Design the rear upright of a four-post trolley. Two go in each machine, one at each rear corner, so 600 a year.

Measured from the floor, it stands on the welded base at 135 mm and carries the corner of the top frame, whose upper face is at 1,003 mm. The top side rail that meets it there is 25 x 25 mm tube and runs forward at a right angle. A thin tie rod joins the two uprights at 435 mm. A rope winch hangs from the top frame; with its ropes at full pull, one upright takes up to 600 N downward. The trolley lives on damp building sites, and the whole frame has to be light enough to carry upstairs.

Six hundred newtons is little for a post of this height, so weight and a clean corner settle the design. I take 25 x 25 mm S235 tube, the same outside as the top rail, with a 1.2 mm wall.

Its 110 mm² carries the load at 5.5 MPa. Buckling is no concern either: with pinned ends over 855 mm, π² x 210,000 x 10,200 / 855² is about 29 kN.

The foot is sawn square and stands on the base. The top is mitred at 45 degrees to meet the rail, which closes both tube ends without a cap. On the centre line the post is 855.5 mm long, which brings the corner to 1,003 mm. There are no holes, since everything that joins it is welded. It is painted with the finished trolley, so the seams are covered too.

The part in build123d (millimetres):

```python
"""Rear post. It lies along X, with the middle of its foot at the origin, 135 mm above the floor; +X is up and +Y is the trolley's rear.

The sizes and comments for other pieces belong to the machine's shared cutting list, of which only the line "rear_post" is built here.
"""

import math
from collections import namedtuple
from build123d import *

X, Y, Z = Vector(1, 0, 0), Vector(0, 1, 0), Vector(0, 0, 1)
SIDES = (-1, 1)  # left, right; or lower, upper
CUT = Mode.SUBTRACT
PITCH = {3: 0.5, 4: 0.7, 5: 0.8, 6: 1, 8: 1.25, 10: 1.5, 12: 1.75}
CLEAR = {3: 3.4, 4: 4.5, 5: 5.5, 6: 6.6, 8: 9, 10: 11, 12: 13}
PILOT = {2.9: 2.3, 4.2: 3.3}  # for tapping screws
VENT_D = 3
Section = namedtuple("Section", "w h wall r")
Drilling = namedtuple("Drilling", "at along d depth tap tap_depth sink ream", defaults=(0, 0, 0, False))
Tube = namedtuple("Tube", "section length mitres holes", defaults=((0, 0), ()))
Splice = namedtuple("Splice", "tube screws window_at window rebate")
WeldNut = namedtuple("WeldNut", "flats height pilot_d pilot")


def at(point, z_dir=Z, x_dir=None):
    """The place of a piece whose own Z and X point those ways."""
    return Plane(origin=point, z_dir=z_dir, x_dir=x_dir or (Y if abs(z_dir.X) > 0.9 else X)).location


def spot(place, x=0, y=0, z=0):
    return (place * Pos(x, y, z)).position


def local(place, holes):
    """Holes of the machine's frame, in the frame of the piece at that place."""
    plane = Plane(place)
    return [h._replace(at=plane.to_local_coords(Vector(h.at)), along=plane.to_local_coords(plane.origin + h.along)) for h in holes]


def tapped(point, along, m, length, through=False):
    past = 2 * PITCH[m]
    return Drilling(point, along, round(m - PITCH[m] + 0.01, 1), length + (3 if through else 2.5) * past, m, length + past)


RAIL = Section(50, 25, 1.2, 2.5)  # the beam's tube
MAST = RAIL._replace(wall=2, r=3)  # it takes the catch's tooth and the beam's twist
FRAME_W = 345
RAIL_C = (FRAME_W - RAIL.w) / 2
RAIL_IN = FRAME_W / 2 - RAIL.w
MAST_SEAM, MAST_TOP, MAST_Y = 1135, 2190, RAIL.h / 2
BEAM_L, BEAM_SEAM, BEAM_Z, BEAM_BACK = 2000, -330, 845, -82
BEAM_Y, BEAM_FRONT = BEAM_BACK - RAIL.h / 2, BEAM_BACK - RAIL.h
LIFT_ENDS = (325, 1925)  # height of the beam's middle
TRAVERSE_ENDS = (-1080, 470)  # the tool plate's middle
MAST_SPLICE = Splice(MAST, 84, 51, (46, 22), (4, 12))  # screws and windows from the seam
BEAM_SPLICE = Splice(RAIL, 18, 64, (68, 28), None)
PAD_L = 80
PAD_W = 25
PAD_T = 12
PAD_HOLES = 23
BEAM_VENT_X, BEAM_VENT_D = -740, 6
BASE = Section(50, 25, 1.2, 2.5)  # walls
STUB = Section(50, 25, 2, 3)
FOOT = Section(50, 30, 2, 3)
POST = Section(25, 25, 1.5, 2.5)
UPRIGHT = POST._replace(wall=RAIL.wall)
TROLLEY_W, TROLLEY_FRONT, TROLLEY_BACK = 510, 35, 485
BASE_TOP, TROLLEY_TOP = 135, 1003
BASE_Z, TOP_Z, TOP_UNDER = BASE_TOP - BASE.h / 2, TROLLEY_TOP - POST.h / 2, TROLLEY_TOP - POST.h
BASE_X, BASE_Y = (TROLLEY_W - BASE.w) / 2, (TROLLEY_FRONT + POST.w, TROLLEY_BACK - BASE.w / 2)
POST_X, POST_Y = (TROLLEY_W - POST.w) / 2, (TROLLEY_FRONT + POST.w / 2, TROLLEY_BACK - POST.w / 2)
INNER_X = POST_X - POST.w / 2
FOOT_L, FOOT_Y = 380, TROLLEY_FRONT - FOOT.w / 2
STUB_L, STUB_FRONT, STUB_X = 150, -80, (TROLLEY_W + STUB.w) / 2
CASTER_H = 125
CASTER_Y = -45
SET_BACK = 170  # the traverse winch passes 30 before the tie and the top cross rail, a finger gap to ISO 13854
TIE_Z = 546
STAY_D, STAY_X, STAY_NOSE_D = 18, 155, 14
STAY_Z = (TIE_Z + (POST.h + STAY_D) / 2, TOP_Z)
FOOT_LUG_HOLE = 23
RIVET_NUT_D = {5: 7, 6: 9}
BAR_T = 6
OUTRIGGER, OUTRIGGER_SLEEVE = Section(25, 25, 2, 3), Section(30, 30, 2, 3)  # the play between them takes the weld bead and the paint
OUTRIGGER_L, OUTRIGGER_SLEEVE_L, OUTRIGGER_NOSE, OUTRIGGER_TRAVEL = 460, 120, 30, 300
OUTRIGGER_MOUTH, OUTRIGGER_Y = -260, 80  # the foot stays clear of the caster's swing
OUTRIGGER_CLAMP_AT = 85
OUTRIGGER_PIN_D = 4
WELD_NUTS = {8: WeldNut(14, 6.5, 10.5, 0.9), 10: WeldNut(17, 8, 12.5, 1.1)}  # DIN 929
ROPE_HOLE_D = 16
FOOT_ROPE_X = 42
FOOT_ROPE_Y = (0, 4)
REAR_ROPE_X = 55
REAR_HOLE_Y = 463
HOOK_D = 8
HOOK_R = 8
HOOK_X = -32
HOOK_Y = 10
HOOK_DROP = 30
HOOK_ROOT = RAIL.w
CHANNEL_X = 119
SIDE_GUIDE_Y = 16
BAR_Y = SIDE_GUIDE_Y + BAR_T
STRIKER_L = 24
STRIKER_H = 32
STOP_BLOCK_H = 20
PAWL_R = 12
FALL_AT = (-20, 104)
TOOL_W = 240
TOOL_TAB_Z = 128
WINCH_Y = 400
BEARER_X, BEARER_W, BEARER_T, BEARER_SCREWS = 75, 25, 8, 35
TRAY_SCREWS_Y, LID_SCREWS_Y = (265, 410), (195, 320, 445)
POST_EARTH_Z = 790
CLIP_Z = 751
SWITCH = (33, 16, 10.3)
SWITCH_HOLES = (11.1, 5.15)
LEVER_HINGE = (-6, 9.5)
CAM_PASS, CAM_GAP = (26, 23), 8  # the switches open 8 (lift) and 5 (traverse) before the buffers, and the cams stay on their levers
SLACK_X = 8
SLACK_GAP = 10
BUFFER, BUFFER_HOLES, BUFFER_X = (30, 24, 8), (8, 3), 149.5
CARRIAGE = Pos(0, 0, BEAM_Z)
BASE_REAR = at((-BASE_X, BASE_Y[1], BASE_Z))
FOOT_BAR = at((-FOOT_L / 2, FOOT_Y, BASE_TOP - FOOT.h / 2))
STUBS = [at((s * STUB_X, STUB_FRONT, CASTER_H + STUB.h / 2), Z, Y) for s in SIDES]
FRONT_POSTS = [at((s * POST_X, POST_Y[0], BASE_TOP), X, Z) for s in SIDES]
TOP_SIDES = [at((s * POST_X, POST_Y[0], TOP_Z), X, Y) for s in SIDES]
BEARERS = [at((s * BEARER_X, SET_BACK + POST.w, TOP_UNDER + BEARER_T / 2), Z, Y) for s in SIDES]
LOWER_RAILS = [at((s * RAIL_C, MAST_Y, BASE_TOP), Y * s, Z) for s in SIDES]
UPPER_RAILS = [at((s * RAIL_C, MAST_Y, MAST_SEAM), Y * s, Z) for s in SIDES]
HEAD_BAR = at((-RAIL_C, MAST_Y, MAST_TOP - RAIL.w / 2), -Y)
BEAM_RAILS = {(s, v): at((BEAM_SEAM, BEAM_Y, BEAM_Z + v * RAIL_C), Y * (-s * v), X * s) for s in SIDES for v in SIDES}
RAIL_SCREWS = ([at((s * STAY_X, 0, z), -Y) for z in STAY_Z for s in SIDES]
               + [at((s * RAIL_C, 0, MAST_SEAM + k * MAST_SPLICE.screws), -Y) for k in SIDES for s in SIDES]
               + [at((BEAM_SEAM + k * BEAM_SPLICE.screws, BEAM_FRONT, BEAM_Z + v * RAIL_C), -Y) for k in SIDES for v in SIDES])
CASTERS = [at((-STUB_X, CASTER_Y, CASTER_H)), at((STUB_X, CASTER_Y, CASTER_H), Z, Y)]
OUTRIGGER_PLAY = OUTRIGGER_SLEEVE.w - 2 * OUTRIGGER_SLEEVE.wall - OUTRIGGER.w
OUTRIGGER_SEAT = at((OUTRIGGER_MOUTH, OUTRIGGER_Y, BASE_TOP - BASE.h - OUTRIGGER_SLEEVE.h / 2))
OUTRIGGER_ARM = OUTRIGGER_SEAT * Pos(-OUTRIGGER_NOSE, -OUTRIGGER_PLAY / 2)  # the wing screw presses it against the sleeve's front wall
OUTRIGGER_PIN = OUTRIGGER_ARM * at((OUTRIGGER_NOSE + OUTRIGGER_SLEEVE_L + OUTRIGGER_TRAVEL + OUTRIGGER_PIN_D / 2, 0, 0), Y)
CLAMP_NUT = OUTRIGGER_SEAT * at((OUTRIGGER_CLAMP_AT, OUTRIGGER_SLEEVE.w / 2, 0), Y)
JACK_NUT = OUTRIGGER_ARM * at((OUTRIGGER_NOSE - WELD_NUTS[10].flats / 2, 0, -OUTRIGGER.h / 2), -Z, Y)
HOOK = at((HOOK_X, HOOK_Y, MAST_TOP - RAIL.w - HOOK_DROP), -Y)
WINCH_SCREWS = [at((s * BEARER_X, WINCH_Y + k * BEARER_SCREWS, TOP_UNDER + BEARER_T)) for s in SIDES for k in SIDES]
CAMS = ([at((-CHANNEL_X - STRIKER_L, RAIL.h + SWITCH[2] / 2, z + s * STRIKER_H / 2), Y * s, Z * s) for s, z in zip(SIDES, LIFT_ENDS)]
        + [at((x + s * TOOL_W / 2, BEAM_BACK + SWITCH[2] / 2, BEAM_Z + TOOL_TAB_Z), Y * s, X * s) for s, x in zip(SIDES, TRAVERSE_ENDS)])
HINGES = [*[place * Pos(-CAM_PASS[k // 2], -CAM_GAP) for k, place in enumerate(CAMS)],
          CARRIAGE * at((SLACK_X, BAR_Y - SWITCH[2] / 2, FALL_AT[1] + PAWL_R + SLACK_GAP), -Y, -X)]
SWITCHES = [place * Pos(-LEVER_HINGE[0], -LEVER_HINGE[1], -SWITCH[2] / 2) for place in HINGES]  # bottom, top, left, right, slack rope
BUFFERS = ([at((BUFFER_X, RAIL.h, z + s * (STRIKER_H + BUFFER[0]) / 2), Y, Z) for s, z in zip(SIDES, LIFT_ENDS)]
           + [at((x + s * (TOOL_W + BUFFER[0]) / 2, BEAM_BACK, BEAM_Z - RAIL_IN - BUFFER[1] / 2 - 0.5), Y) for s, x in zip(SIDES, TRAVERSE_ENDS)])
SWITCH_SCREWS = [at(spot(place, s * SWITCH_HOLES[0], s * SWITCH_HOLES[1], SWITCH[2] / 2) - Y * SWITCH[2] / 2, Y) for place in SWITCHES[:4] for s in SIDES]
BUFFER_SCREWS = [place * Pos(s * BUFFER_HOLES[0], BUFFER_HOLES[1]) for place in BUFFERS for s in SIDES]
TRAY_SCREWS = [at((x, y, z), way) for x, z, way in ((-INNER_X, TOP_Z, X), (POST_X, TOP_UNDER, -Z)) for y in TRAY_SCREWS_Y]
LID_SCREWS = [at((s * POST_X, y, TROLLEY_TOP)) for s in SIDES for y in LID_SCREWS_Y]
CLIP = at((-TROLLEY_W / 2, POST_Y[0], CLIP_Z), -X, -Y)
POST_EARTH = at((POST_X, POST_Y[0] + POST.w / 2, POST_EARTH_Z), Y, Z)


def pilots(screws, size):
    return [Drilling(place.position, -Plane(place).z_dir, PILOT[size], 4) for place in screws]


def wall_hole(point, along, d):
    return Drilling(point, along, d, 3 + round(0.4 * d))


def screw_holes(screws):
    return [wall_hole(place.position, Y, CLEAR[8]) for place in screws]


def lower_rail(k, fittings):
    s = SIDES[k]
    holes = [wall_hole((s * STAY_X, RAIL.h, BASE_TOP + FOOT_LUG_HOLE), -Y, RIVET_NUT_D[6]), *pilots(fittings[:2], 2.9)]
    holes += [wall_hole((s * STAY_X, RAIL.h, z), -Y, STAY_NOSE_D) for z in STAY_Z] + screw_holes(RAIL_SCREWS[k:6:2])
    return Tube(MAST, MAST_SEAM - BASE_TOP, (0, 0), local(LOWER_RAILS[k], holes))


def upper_rail(k, fittings):
    return Tube(MAST, MAST_TOP - RAIL.w / 2 - MAST_SEAM, (0, 45), local(UPPER_RAILS[k], screw_holes([RAIL_SCREWS[6 + k]]) + pilots(fittings[2:4], 2.9)))


def beam_rail(k, level, fittings, *vents):
    holes = screw_holes([RAIL_SCREWS[8 + 2 * k + level]]) + pilots(fittings[4 + 2 * k:6 + 2 * k], 2.9) + list(vents)
    return Tube(RAIL, (BEAM_L - RAIL.w) / 2, (0, 45), local(BEAM_RAILS[SIDES[k], SIDES[level]], holes))


def top_side(k):
    return Tube(POST, POST_Y[1] - POST_Y[0], MITRED, local(TOP_SIDES[k], pilots(TRAY_SCREWS[2 * k:2 * k + 2] + LID_SCREWS[3 * k:3 * k + 3], 4.2)))


MITRED = (-45, 45)
VENT = [wall_hole(Vector(40, 0, -POST.h / 2), Z, VENT_D)]
TUBES = {
    "base_front": Tube(POST, TROLLEY_W),
    "base_rear": Tube(STUB, 2 * BASE_X, MITRED, local(BASE_REAR, [Drilling((s * REAR_ROPE_X, REAR_HOLE_Y, BASE_TOP), -Z, ROPE_HOLE_D, BASE.h + 6) for s in SIDES])),
    "base_side": Tube(BASE, BASE_Y[1] - BASE_Y[0], (0, 45)),
    "cross_tube": Tube(RAIL, TROLLEY_W - 2 * BASE.w, (0, 0), VENT),
    "foot_bar": Tube(FOOT, FOOT_L, (0, 0), local(FOOT_BAR, [Drilling((s * FOOT_ROPE_X, y, BASE_TOP), -Z, ROPE_HOLE_D, FOOT.h + 6) for s, y in zip(SIDES, FOOT_ROPE_Y)])),
    "caster_stub": Tube(STUB, STUB_L, (0, 0), local(STUBS[1], [wall_hole(CASTERS[1].position, Z, CLEAR[12])])),
    "outrigger_sleeve": Tube(OUTRIGGER_SLEEVE, OUTRIGGER_SLEEVE_L, (0, 0), local(OUTRIGGER_SEAT, [wall_hole(CLAMP_NUT.position, -Y, WELD_NUTS[8].pilot_d)])),
    "outrigger_arm": Tube(OUTRIGGER, OUTRIGGER_L, (0, 0), local(OUTRIGGER_ARM, [
        wall_hole(JACK_NUT.position, Z, WELD_NUTS[10].pilot_d), wall_hole(spot(JACK_NUT, z=-OUTRIGGER.h), -Z, CLEAR[10]),
        Drilling(spot(OUTRIGGER_PIN, z=OUTRIGGER.w / 2), -Y, OUTRIGGER_PIN_D, OUTRIGGER.w + 2)])),
    "left_front_post": Tube(UPRIGHT, TOP_Z - BASE_TOP, (0, 45), local(FRONT_POSTS[0], pilots([CLIP], 2.9))),
    "right_front_post": Tube(UPRIGHT, TOP_Z - BASE_TOP, (0, 45), local(FRONT_POSTS[1], [wall_hole(POST_EARTH.position, -Y, RIVET_NUT_D[5])])),
    "rear_post": Tube(UPRIGHT, TOP_Z - BASE_TOP, (0, 45)),
    "left_top_rail": top_side(0),
    "right_top_rail": top_side(1),
    "top_cross_rail": Tube(POST, 2 * INNER_X, (0, 0), VENT),
    "mast_tie": Tube(UPRIGHT, FRAME_W),
    "winch_bearer": Tube(Section(BEARER_W, BEARER_T, 0, 0), TROLLEY_BACK - SET_BACK - 2 * POST.w, (0, 0),
                         local(BEARERS[0], [Drilling(place.position, -Z, CLEAR[8], BEARER_T + 4) for place in WINCH_SCREWS[:2]])),
    "lower_left_rail": lower_rail(0, SWITCH_SCREWS),
    "lower_right_rail": lower_rail(1, BUFFER_SCREWS),
    "upper_left_rail": upper_rail(0, SWITCH_SCREWS),
    "upper_right_rail": upper_rail(1, BUFFER_SCREWS),
    "head_bar": Tube(MAST, 2 * RAIL_C, MITRED, local(HEAD_BAR, [Drilling(spot(HOOK, HOOK_R, HOOK_DROP), Z, HOOK_D + 0.2, HOOK_ROOT + 2)])),
    "beam_bottom_left": beam_rail(0, 0, BUFFER_SCREWS, wall_hole((BEAM_VENT_X, BEAM_FRONT, BEAM_Z - RAIL_C), Y, BEAM_VENT_D)),
    "beam_top_left": beam_rail(0, 1, SWITCH_SCREWS),
    "beam_bottom_right": beam_rail(1, 0, BUFFER_SCREWS),
    "beam_top_right": beam_rail(1, 1, SWITCH_SCREWS),
    "left_end_bar": Tube(RAIL, 2 * RAIL_C, MITRED),
    "right_end_bar": Tube(RAIL, 2 * RAIL_C, MITRED),
    "stop_block": Tube(Section(STOP_BLOCK_H, BUFFER[2], 0, 0), BUFFER[1]),
    "beam_pad": Tube(Section(PAD_W, PAD_T, 0, 0), PAD_L, (0, 0), [tapped(Vector(PAD_L / 2 + PAD_HOLES, 0, PAD_T / 2), -Z, 8, PAD_T, True),
                                                                  Drilling(Vector(PAD_L / 2 - PAD_HOLES, 0, PAD_T / 2), -Z, 5.97, PAD_T + 4, ream=True)]),
}


def pad(sketch, plane, start, end, mode=Mode.ADD):
    """Extrudes a sketch from start to end along the plane's normal."""
    extrude(plane.offset(start) * sketch.sketch, amount=end - start, dir=plane.z_dir, mode=mode)


def slab(w, h, start, end, centres=((0, 0),), r=0, plane=Plane.XY, mode=Mode.ADD):
    with BuildSketch() as sketch:
        with Locations(*centres):
            RectangleRounded(w, h, r) if r else Rectangle(w, h)
    pad(sketch, plane, start, end, mode)


def prism(points, start, end, plane=Plane.XY, mode=Mode.ADD):
    with BuildSketch() as sketch:
        Polygon(*points, align=None)
    pad(sketch, plane, start, end, mode)


def drill(holes):
    """Drilled holes with their 118 degree points, threads and countersinks."""
    for h in holes:
        r, plane = h.d / 2, Plane(origin=h.at, z_dir=h.along)
        mouth = [(r, h.tap_depth), (h.tap / 2, h.tap_depth), (h.tap / 2, 0)] if h.tap else [(r, h.sink / 2 - r), (h.sink / 2, 0)] if h.sink else [(r, 0)]
        with BuildSketch(Plane(origin=h.at, x_dir=plane.x_dir, z_dir=-plane.y_dir)) as sketch:
            Polygon((0, 0), (0, h.depth + 0.6 * r), (r, h.depth), *mouth, align=None)
        revolve(sketch.sketch, Axis(h.at, h.along), mode=CUT)


name = "rear_post"

(w, h, wall, r), length, mitres, holes = TUBES[name]
a, b = (w * math.tan(math.radians(m)) for m in mitres)
with BuildPart() as part:
    slab(w, h, -w, length + w, r=r, plane=Plane.YZ)
    if wall:
        slab(w - 2 * wall, h - 2 * wall, -w, length + w, r=r - wall, plane=Plane.YZ, mode=CUT)
    prism([(-a, -w), (length - b, -w), (length + b, w), (a, w)], -h, h, mode=Mode.INTERSECT)
    drill(holes)

result = part.part
```
